A toy clockwork is slowed by a small anchor plate that rocks a few degrees each way, some 90 times a second, and this shaft carries it. From the mid-plane between two plates with inner faces at ±6.5 mm, 0.5 mm thick and pierced Ø1.6, the anchor occupies −0.7 to 0.3 mm and has a Ø2.32 hole; it must not work loose under the knocking, though the torque is only about 1 N mm. The tips of a star wheel pass 2.5 mm from the shaft's axis between −0.6 and 0.2 mm, and when the last plate is lowered on, a neighbouring shaft reaches 9.5 mm and the pillars 7.8 mm. 16,000 are made a year.

The risk here is a joint that loosens under 180 knocks a second, two for each swing, so the anchor is held in three ways. It is pressed on a knurled Ø2.4 seat, 0.08 mm larger than its hole. It bears against a collar of Ø3.4 × 0.8 mm that keeps it square. The seat's end is riveted over to Ø2.9.

The collar lies between −1.5 and −0.7 mm, 0.1 mm from the star's plane. This shaft and the star's can each shift 0.15 mm either way, which may bring the collar 0.2 mm into that plane, but its radius of 1.7 mm still leaves 0.8 mm to the star's tips.

All these steps are round and small, so the shaft is headed from C10C wire, soft enough to rivet, and zinc plated. The body is Ø2.0 with shoulders at ±6.35 mm, which gives 0.15 mm of play at each plate. Pivots of Ø1.5 run in the Ø1.6 holes. They are pointed and end at ±8.5 mm, so that they enter the last plate after the neighbouring shaft and before the pillars.

The model, in OpenSCAD:

```openscad
// Pallet spindle. The pallet's shaft. The pallet is pressed on a knurl against the collar, and the seat's end is riveted over it.

$fn = 96;

WIRE = 1.5;
END_PLAY = 0.15;
INSIDE = 6.5;
SHOULDER = INSIDE - END_PLAY;
STAKE_H = 0.25;
ESCAPE_TEETH_X = [-3.2, -0.6];
STAR_T = 0.8;
SPINDLE_D = 2.0;
PALLET_SEAT = 2.4;
PALLET_HEAD = 2.9;
PALLET_TAIL = 0.6;
SPINDLE_END = 8.5;
LEAD_IN = 0.35;
PALLET_T = 1.0;
COLLAR_D = 3.4;
COLLAR_L = 0.8;
COLLAR_R = 0.2;
PALLET_X = ESCAPE_TEETH_X[1] + (STAR_T - PALLET_T) / 2;

folded = true;

r = SPINDLE_D / 2;
seat = PALLET_SEAT / 2;
top = PALLET_X + PALLET_T;

// The profile of a shaft's end with its lead-in.
function pointed(d, end) =
    [[d / 2, end - 1.5 * LEAD_IN], [d / 2 - LEAD_IN, end], [0, end]];

// A quarter arc about (u, v), counterclockwise from the angle start.
function arc(u, v, radius, start) =
    [for (i = [0 : $fn / 4]) let (a = start + i * 360 / $fn)
        [u + radius * cos(a), v + radius * sin(a)]];

// The same profile at the other end of the shaft.
function opposite(points) =
    [for (i = [len(points) - 1 : -1 : 0]) [points[i][0], -points[i][1]]];

pivot = concat([[r, SHOULDER], [WIRE / 2, SHOULDER]], pointed(WIRE, SPINDLE_END));

head = folded
    ? [[seat, top], [PALLET_HEAD / 2, top], [PALLET_HEAD / 2, top + STAKE_H], [r, top + STAKE_H]]
    : [[seat, top + PALLET_TAIL], [r, top + PALLET_TAIL]];

collar = concat(
    [[r, PALLET_X - COLLAR_L]],
    arc(COLLAR_D / 2 - COLLAR_R, PALLET_X - COLLAR_L + COLLAR_R, COLLAR_R, -90),
    arc(COLLAR_D / 2 - COLLAR_R, PALLET_X - COLLAR_R, COLLAR_R, 0),
    [[seat, PALLET_X]]
);

module spindle() {
    rotate_extrude()
        polygon(concat(opposite(pivot), collar, head, pivot));
}

spindle();
```
